- Where a cable harness leaves the hollow axis of a robot joint, this part guides the free end of the cable tube and keeps the harness off its edge.
- Datum: the outer face of the motor's cap.
- The cap is 3 mm thick there, with a Ø43 hole. On its inner side the hole widens to Ø46.4, 1.5 mm deep.
- The aluminium tube ends 0.5 mm inside the datum. It is Ø39 outside and Ø35 inside.
- The hub of an encoder disc, Ø43, is clamped round the tube and turns with it. It ends 3.5 mm inside the datum.
- The tube turns slowly in the cap, at 20 rpm at most, back and forth.
- The harness, Ø32, twists and rubs at the mouth.
- The part mustn't work loose in the cold or after warm running. It runs dry.
- 900 are needed a year, three for each robot.

Acetal runs dry on aluminium and is kind to cable jackets. At 20 rpm the Ø39 seat slides at only 0.04 m/s. The piece is a small ring, so I turn it from tube.

A press fit alone isn't enough, because acetal relaxes with cold and warmth. A collar, Ø46 × 1.5 mm, lies in the recess on the cap's inner side, so the bush goes in from inside and can't come out. If it slips inward, it meets the tube's end and the disc's hub after 0.5 mm; so its inner face must stand no further in than the cap's. The Ø43.06 body only has to stop rattling.

The tube turns in a Ø39.2 bore, 3 mm deep. In front of that the bore steps down to Ø35, the same as the tube's, and so covers the tube's cut edge. The mouth stands 2 mm out of the cap and is rounded by 1.5 mm where the harness bends over it.

The model, in build123d:

```python
"""Large harness bush. z = 0 lies 9 mm inside the cap's outer face, and z points out of the cap."""

from dataclasses import dataclass
from build123d import *

ENCODER_L = 10
READER = (3, 7.5)
SEAT_STEP = 0.5
CAP_H = 9
CAP_T = 3
BUSH_OUT = 2
BUSH_WALL = 2
BUSH_COLLAR = 1.5


@dataclass(frozen=True)
class Motor:
    """A frameless servo motor with its housing, rear bearing, brake, encoder and cap. Lengths run back from the reducer"""
    torque: float  # N m, all day
    peak: float
    d: float  # stator
    stack: float
    slots: int
    gap_d: float
    bore: float  # rotor
    winding: float  # overhang at each end
    lead_room: float
    spigot: float  # of the reducer, and of the end shield
    nose: float  # the end of the reducer's input
    nose_d: float
    nose_bore: float
    nose_pcd: float
    nose_m: float
    nose_l: float
    housing_d: float
    inner_d: float  # behind the stator's shoulder
    tie_pcd: float
    tie_m: float
    tie_l: float
    shield_t: float
    journal: float
    bearing_d: float
    shaft_bore: float
    tube_d: float
    tube_bore: float
    bundle: float  # the harness in its padded sleeve
    brake: float  # N m
    brake_d: float
    brake_l: float
    brake_pcd: float
    brake_m: float
    brake_screw: float
    encoder_d: float  # its discs
    socket: tuple  # width, height, length
    core: float  # phases and earth, over the insulation
    lead_hole: float  # in the end shield
    lead_y: float
    bond: float  # of the cable tube in the reducer's output
    spacer: float  # under the sensor boards
    board_r: float

    start = property(lambda m: m.nose + 4)  # of the lamination stack
    nose_grip = property(lambda m: m.nose_l - (m.nose - m.spigot) + NOSE_CLEAR)  # shaft under the heads of the nose screws
    housing_l = property(lambda m: m.start + m.stack + m.winding + m.lead_room)
    back = property(lambda m: m.housing_l + m.shield_t)  # the face that carries the brake
    brake_back = property(lambda m: m.back + m.brake_l)
    length = property(lambda m: m.brake_back + READER[1])  # to the shaft's end
    cap_back = property(lambda m: m.brake_back + ENCODER_L + CAP_H)
    lead_x = property(lambda m: (m.brake_d + m.housing_d) / 4 - 1)  # on the end shield, outside the brake
    case_d = property(lambda m: m.housing_d - 12)  # of the encoder
    case_bore = property(lambda m: m.encoder_d + 3)
    brake_seat = property(lambda m: m.brake_screw - m.shield_t - m.spigot + 1)  # under the sunk heads of the brake's screws
    shaft_seat = property(lambda m: m.journal - 2 * SEAT_STEP)  # of the encoder's motor disc
    tube_seat = property(lambda m: m.tube_d - 2 * SEAT_STEP)  # at both ends of the cable tube
    cap_r = property(lambda m: m.case_d / 2 - 4.5)  # of the cap's screws
    bush_d = property(lambda m: m.tube_seat + 2 * BUSH_WALL)
    size = property(lambda m: "Large" if m.d > 100 else "Small")


MOTOR_L = Motor(torque=8.2, peak=23, d=115, stack=50, slots=24, gap_d=87, bore=72, winding=6.5, lead_room=7.5, spigot=3,
                nose=8, nose_d=70, nose_bore=52, nose_pcd=61, nose_m=4, nose_l=12, housing_d=140, inner_d=111.5, tie_pcd=128, tie_m=6, tie_l=90,
                shield_t=7, journal=50, bearing_d=65, shaft_bore=42, tube_d=40, tube_bore=35, bundle=32,
                brake=6, brake_d=116, brake_l=15, brake_pcd=104, brake_m=5, brake_screw=16, encoder_d=84,
                socket=(32, 13, 19), core=2.2, lead_hole=10, lead_y=-5.5, bond=20, spacer=14, board_r=30)
NOSE_CLEAR = 1  # between the tips of the nose screws and the back of the reducer's housing


def outline(points):
    """A closed sketch through (x, y); a third number chamfers that corner, or rounds it if negative."""
    with BuildSketch() as sketch:
        Polygon(*[p[:2] for p in points], align=None)
        for x, y, size in (p for p in points if len(p) > 2 and p[2]):
            corner = sketch.vertices().sort_by_distance((x, y, 0))[0]
            if size > 0:
                chamfer(corner, size)
            else:
                fillet(corner, -size)
    return sketch.sketch


def harness_bush_profile(motor):
    """Pressed into the cap from inside, so that it is trapped between the cap and the cable tube. It carries the tube's free end, and its round mouth covers the tube's edge."""
    r, seat, bore, low, top = motor.bush_d / 2 + 0.03, motor.tube_seat / 2 + 0.1, motor.tube_bore / 2, CAP_H - CAP_T, CAP_H + BUSH_OUT
    collar, shoulder = motor.bush_d / 2 + BUSH_COLLAR, low + BUSH_COLLAR
    return [(seat, low, 0.3), (collar, low), (collar, shoulder, 0.3), (r, shoulder), (r, top, 0.3), (bore, top, 0.5 - BUSH_OUT), (bore, CAP_H), (seat, CAP_H)]


profile = harness_bush_profile(MOTOR_L)

half = Plane.XZ * outline(profile)
with BuildPart() as body:
    revolve(half, Axis.Z)

result = body.part
```
